Between a robot's base and its torso lies this deck, whose underside is the visible roof of an open sensor slot. From its centre, y to the rear: M8 bolts of the torso frame pass at (±110, ±110), and a pull on an arm loads them with 74 N m in all. M6 screws hold pillars at (±194, -120) and (±194, 100). A lidar 76 mm across hangs through at (0, -200), its holder fixed by M4 at (±49, -169). Electronics below, within x ±78 and y -117 to 118, are serviced from above; their lid is fixed by M4 at (±86, -146) and (±80, 128), and nuts protrude under it at (±72, -140). Moulding stubs rise from the cover below at (±128, -97) and (±128, 160). Cables pass at (0, 160). The surrounding cover leaves a squared oval of 528 x 556 mm. Make 1,000 a year.

The arm's pull puts 74 / (2 x 0.22) = 168 N on each bolt, which is little, so access decides the shape more than strength does. I use 3 mm 5052 aluminium, laser-cut to 510 x 540 mm with 198 mm corners to follow the cover.

A window of 160 x 236 mm opens over all the electronics while leaving the bolt holes in solid sheet. The lidar gets a 78 mm hole, 1 mm clear all round, and the cables a 40 mm hole for a grommet. Six 5.4 mm holes take pressed-in M4 nuts, so lid and lidar holder are screwed from above.

Six plain 10 mm holes are reliefs: four over the moulding stubs and two over the lid's nuts. Without them the deck would not lie flat on the cover, nor the lid on the deck. Because the underside shows in the slot, the deck is painted dark after its edges are broken.

The model, in CadQuery:

```python
"""Upper deck."""

import cadquery as cq

CLEAR = {3: 3.4, 4: 4.5, 5: 5.5, 6: 6.6, 8: 9}  # clearance holes
CLINCH_HOLE = {3: 4.2, 4: 5.4, 6: 8.7}  # M3 standoffs, M4 and M6 nuts
BASE_W = 534
BASE_D = 564
TRAY_OPENING = (256, -122, 185)  # width, front and back
TRAY_GATES = [(side * TRAY_OPENING[0] / 2, y) for side in (-1, 1) for y in (TRAY_OPENING[1] + 25, TRAY_OPENING[2] - 25)]  # on the opening's edge
GATE_RELIEF = 10  # holes in the upper deck over the gates' vestiges
LIDAR_Y = -200
LIDAR_D = 76
DOME_PILLARS = [(x, y) for x in (-194, 194) for y in (-120, 100)]
PLATE = (BASE_W - 24, BASE_D - 24, 198)  # width, depth and corner radius
DECK_T = 3
PILLAR_PITCH = 220
TRUNK_Y = 160
TRUNK_HOLE = 40
LIDAR_PLATE_SCREWS = [(-49, -169), (49, -169)]
DECK_WINDOW = (160, 236)  # over the motor driver, the power board and its fuses
LID_SCREWS = [(-86, -146), (86, -146), (-80, 128), (80, 128)]
COMPUTER_Y = -100
COMPUTER_PITCH = (144, 80)


def grid(across, along):
    return [(x * across / 2, y * along / 2) for x in (-1, 1) for y in (-1, 1)]


def rounded_plate(width, depth, radius):
    return cq.Workplane("XY").rect(width, depth).extrude(DECK_T).edges("|Z").fillet(radius)


def shifted(places, x=0, y=0):
    return [(p[0] + x, p[1] + y) for p in places]


PILLARS = grid(PILLAR_PITCH, PILLAR_PITCH)
COMPUTER_SCREWS = shifted(grid(*COMPUTER_PITCH), y=COMPUTER_Y)

holes = [(PILLARS, CLEAR[8]), (DOME_PILLARS, CLEAR[6]), (LID_SCREWS + LIDAR_PLATE_SCREWS, CLINCH_HOLE[4]), (COMPUTER_SCREWS[::2], 10),
         (TRAY_GATES, GATE_RELIEF), ([(0, TRUNK_Y)], TRUNK_HOLE), ([(0, LIDAR_Y)], LIDAR_D + 2)]
deck = rounded_plate(*PLATE).cut(rounded_plate(*DECK_WINDOW, 5))
for places, d in holes:
    deck = deck.faces(">Z").workplane(origin=(0, 0, 0)).pushPoints(places).hole(d)

result = deck
```
